- Closes the magnetic path behind the magnets of an outrunner motor and holds them against their own spin.
- Datum: the motor's mounting face, heights in mm.
- Fourteen arc magnets are glued inside, 0.32 g each, from 6.4 to 13.9 high. Their backs fit a 31 mm bore.
- An aluminium cap enters from above with a 30.96 mm spigot, 1.5 long. It is glued, with its rim resting on the ring's top edge at 15.4.
- Motor leads pass underneath, up to 3.1 high in their sleeve, and must not be touched.
- Outside at most 35 across.
- 21,500 rpm, outdoors.
- 8,000 a year.

The ring has to conduct flux from one magnet to the next, so it must be a magnetic steel; aluminium or austenitic stainless would leave the path open. Mild steel S235 is enough. It is turned from tube, which wastes little for so thin a wall, and coated, since bare steel would rust.

The wall is 1.2 mm, 33.4 mm outside. I estimate 1.7 T in it at most, to be tested.

Spin is no threat. The rim runs at 36 m/s, which gives 7,850 x 36² = 10 MPa in the steel, and about 15 MPa with the magnets' mass added.

At 10.4 mm long, it reaches from the cap down to 5 mm. That covers the magnets, with 1.4 mm to spare below, and clears the leads' sleeve by 1.9 mm. A 0.3 mm chamfer at the top of the bore leads the spigot in.

The part in OpenSCAD (millimetres):

```openscad
// Flux ring. z = 0 is its lower edge, 5 mm above the motor's mounting face.

$fn = 180;

STATOR_D = 28;
AIR_GAP = 0.2;
MAGNET_T = 1.3;
LEAD_IN = 0.3;
RING_BORE = STATOR_D + 2 * (AIR_GAP + MAGNET_T);
BELL_D = 33.4;
RING_H = 10.4;

inner = RING_BORE / 2;
outer = BELL_D / 2;
c = LEAD_IN;

// A half section (radius, height) to revolve about z.
module section() {
    polygon([
        [inner, 0],
        [outer, 0],
        [outer, RING_H],
        [inner + c, RING_H],
        [inner, RING_H - c]
    ]);
}

module ring() {
    rotate_extrude() section();
}

ring();
```
